- Sets the drag on two film rollers at once, from one hand knob.
- Two fixed 8 mm shafts run through the piece, 114.8 mm apart. Datum: the midpoint between them.
- On one side, the rollers' plastic end caps offer flat rings round the shafts, 8.3 to 14.7 mm across, which turn.
- On the other side, the tip of an M5 stud (pitch 0.8 mm) pushes at the datum. From first contact it can travel 2.2 mm.
- Wanted: about 20 N more for each turn, and 50 to 60 N at the end of travel, shared by both rollers. Backed off, the rollers run free.
- Along the shafts there is 3 mm for the piece and its free travel together.
- Damp air; 2,000 a year.

The force must grow gently over 2.2 mm, so the piece has to be a spring as well as a pusher. A flat strip resting on both caps and pushed in the middle does both.

As it bows, the strip rests on the edges of the rings that face the middle, so its span is 114.8 − 14.7 = 100.1 mm. With a width of 26 mm and a thickness of 1.2 mm, its rate is 48 × 206,000 × 3.74 / 100.1³ = 37 N/mm. That gives 30 N a turn and 81 N at the end, so the strip as drawn is too stiff for the 20 N and the 50 to 60 N wanted. Before it is made, its width must come down from 26 to 18 mm. The rate is then 48 × 206,000 × 2.59 / 100.1³ = 25.5 N/mm, which gives 20 N a turn and 56 N at the end.

The stress at the end is 81 × 100.1 / 4 / 6.24 = 325 MPa, and the same at 18 mm wide. Mild steel would be past its yield and stay bent, so it is spring steel.

The 1.2 mm leaves 1.8 mm of free travel. The holes are 8.5 mm, loose enough to slide and to tilt a little as the strip bows. The ends are round about the holes, so the strip covers the whole ring of each cap.

It is laser cut from hard strip, tumbled to take off the burr, and blackened.

The part in CadQuery (millimetres):

```python
"""Brake plate."""

from math import dist
import cadquery as cq

REAR_AXIS = (14.5, 42)
INNER_AXIS = (126.5, 67)
SHAFT_D = 8
BORE = SHAFT_D + 0.3
SPAN = dist(REAR_AXIS, INNER_AXIS)
BRAKE_W = 26
BRAKE_T = 1.2
SIDES = (-1, 1)  # the strip's two ends


result = (
    cq.Workplane("XY")
    .slot2D(SPAN + BRAKE_W, BRAKE_W)
    .pushPoints([(s * SPAN / 2, 0) for s in SIDES])
    .circle((BORE + 0.2) / 2)
    .extrude(BRAKE_T)
)
```
